When a robot's arm overruns, a crash buffer meets a fixed pin. The part wanted carries two such buffers, back to back, on the cast iron arm.

- It sits in a flat-bottomed pocket of the arm, 82 mm wide, 120.2 mm long and 18 mm deep, with 10 mm corners.
- The pocket's floor has two M16 threads, 34 mm deep, on its long centre line, 22 mm either side of the middle.
- One buffer at each end of the pocket's length, pointing outward. They are up to 60 mm across, with M10 studs 14 mm long, and their axis lies 32 mm above the pocket's rim.
- Either buffer pushes with up to 250 kN along its axis.
- Passing parts leave 64 mm above the rim.
- Buffers are renewed after a crash; the block must survive.
- Need: 400 a year.

No reasonable screw would hold 250 kN in shear, so the block bears on the end of its pocket. It is 120 mm long, with 0.2 mm of play. At 60 mm wide it stays clear of the pocket's rounded corners, and the contact is 60 x 18 mm, or about 230 MPa. That calls for C45 rather than mild steel.

The push acts 41 mm above the middle of that contact and tries to tip the block with 10.3 kNm. Two M16 screws of class 10.9, 44 mm apart, hold it down. At 130 kN each they resist 15.6 kNm about the block's lower edge.

Their heads sink into counterbores 40 mm deep. The M10 threads in the ends are 17 mm deep and stop just short of these.

The block is 80 mm high and stands 62 mm above the rim. It is sawn slightly long from 80 x 60 mm bright flat bar. A saw cannot hold the 0.2 mm of play, so both ends are milled square, to a length of 119.9 to 120.0 mm. Besides them only the holes need machining.

The part in CadQuery (millimetres):

```python
"""Stop block. Its length lies along Y, and it stands on the pocket's floor at Z = 0; the pocket's rim is at Z = 18."""

import cadquery as cq

SHOULDER_BUFFER = (60, 55, 4.8)
STOP_BLOCK = (60, 120, 80)
PITCH = {10: 1.5}

STOP_SCREWS = [(0, y) for y in (-22, 22)]


def tapped_hole(d, deep):
    """Cutter for a tapped hole in the +Y end, at the height of the buffer's axis."""
    r = d / 2
    core, drilled = r - PITCH[d] / 2, deep + 3 * PITCH[d]
    return (
        cq.Workplane("XY", origin=(0, STOP_BLOCK[1] / 2, STOP_BLOCK[2] - SHOULDER_BUFFER[0] / 2))
        .polyline([(0, 0), (r, 0), (r, -deep), (core, -deep), (core, -drilled), (0, -drilled - 0.6 * core)])
        .close()
        .revolve(360, (0, 0), (0, 1))
    )


def make_stop_block():
    buffer_hole = tapped_hole(10, 17)
    return (
        cq.Workplane("XY")
        .box(*STOP_BLOCK, centered=(True, True, False))
        .faces(">Z")
        .workplane(origin=(0, 0, 0))
        .pushPoints(STOP_SCREWS)
        .cboreHole(17.5, 26, STOP_BLOCK[2] / 2)
        .cut(buffer_hole)
        .cut(buffer_hole.mirror("XZ"))
    )


result = make_stop_block()
```
